On the lower part of a soccer robot's mast, a shelf carries a camera and a video transmitter, about 50 g together, through 10 g bumps. From the mast's axis, three M3 rods stand at a radius of 50 mm, at 90°, 210° and 330°, with nuts 5.5 mm across flats. The camera stands on four M2 studs at a radius of 24.7 mm, at 75°, 165°, 255° and 345°. The transmitter is 45 x 36 mm, lies centred and turned by -30°, and is taped on. Its aerial has a foot 5 mm across with an M2 stud, at (-21, -28). A mirror 103 mm above looks down past the shelf, so towards 30° nothing may reach beyond 45 mm. The shelf's height must be adjustable. Five a year.

Three rods suggest a triangle, and a triangle also hides least from the mirror between them. Its sides lie 31 mm from the axis, well inside the 45 mm allowed towards 30°.

The corners have a 6 mm radius centred on the rods, which leaves 4.3 mm of metal round each 3.4 mm hole and a full seat for the nuts. Nuts above and below can then set the height and level.

It is laser cut from 2 mm aluminium 5052. Five holes are tapped M2, four for the camera's studs and one for the aerial. The sheet gives five turns of thread, enough for these light parts, and nuts can lock the studs from above. The aerial's foot ends 0.5 mm inside the edge. The middle is left plain for the tape.

CAD program (CadQuery, mm):

```python
"""Camera shelf."""

import math

import cadquery as cq

CLEAR = {2: 2.4, 2.5: 2.9, 3: 3.4}
PLATE_T = 2
MAST_R, MAST_ANGLES = 50, (210, 330, 90)
SHELF_R = 6
DIPOLE_AT = (-21, -28)
CAMERA_TURN = 30
CAMERA_HOLES = 35


def plan(angle, out, along=0):
    """A place measured out from the mast's axis towards that angle, and along square to it, as x and y."""
    a = math.radians(angle)
    return (
        out * math.cos(a) - along * math.sin(a),
        out * math.sin(a) + along * math.cos(a),
    )


MAST_HOLES = [plan(a, MAST_R) for a in MAST_ANGLES]
CAMERA_STUDS = [plan(CAMERA_TURN + a, CAMERA_HOLES / 2, CAMERA_HOLES / 2) for a in (0, 90, 180, 270)]

shelf = (
    cq.Workplane("XY")
    .polyline(MAST_HOLES)
    .close()
    .offset2D(SHELF_R, "arc")
    .extrude(PLATE_T)
    .faces(">Z")
    .workplane(origin=(0, 0, 0))
    .pushPoints(MAST_HOLES)
    .hole(CLEAR[3])
    .faces(">Z")
    .workplane(origin=(0, 0, 0))
    .pushPoints([*CAMERA_STUDS, DIPOLE_AT])  # tapped M2
    .hole(2)
)

result = shelf
```
